Two of the home switches on our desktop robot are held by a pair of M1.6 screws each, which pass right through the switch. Something has to take their ends, and loose M1.6 nuts are a nuisance to hold in there.

Datum: the middle between the screws, on the switch's free face. The screws are 6.5 mm apart and stand out 2.2 mm from that face. The switch's lower edge is 1.5 mm below the screws' line. Solder tags leave that edge 2.3 mm behind the face. In the tighter place a moving rod passes 2.7 mm in front of the face.

The only load is the clamping of the switch, which is loosened and slid when the axis is set. Dry indoor use; 1,200 a year.

A single strip with both threads replaces two nuts and can't spin while the switch is being set, because each screw stops it from turning about the other.

With 2.7 mm to the rod, thickness is limited. 1.5 mm of 5052 sheet gives just over four turns of M1.6, enough to clamp a small plastic switch, and leaves 1.2 mm to the rod. The screws' tips stand 0.7 mm proud and still clear it by 0.5 mm.

The strip is 4 mm wide with full round ends, 10.5 mm long in all. That leaves 1.2 mm of metal beside each thread and lets the strip overhang the switch's lower edge by only 0.5 mm, in front of the tags. It is laser-cut and tapped. It has no front or back, so it can't be fitted wrongly.

The part in build123d (millimetres):

```python
"""Switch nut plate."""

import math
from build123d import *

def polar(r, angle, about=(0, 0)):
    return (about[0] + r * math.cos(math.radians(angle)), about[1] + r * math.sin(math.radians(angle)))


def ring(pcd, count, start=0, about=(0, 0)):
    return [polar(pcd / 2, start + 360 * k / count, about) for k in range(count)]


SKIN_T = 1.5
M1_6 = 1.6
SWITCH_PITCH = 6.5
NUT_PLATE_W = 4


def holes(spots, d):
    with Locations(*spots):
        Hole(d / 2)


with BuildPart() as plate:
    with BuildSketch():
        SlotCenterToCenter(SWITCH_PITCH, NUT_PLATE_W)
    extrude(amount=SKIN_T)
    holes(ring(SWITCH_PITCH, 2), M1_6)

result = plate.part
```
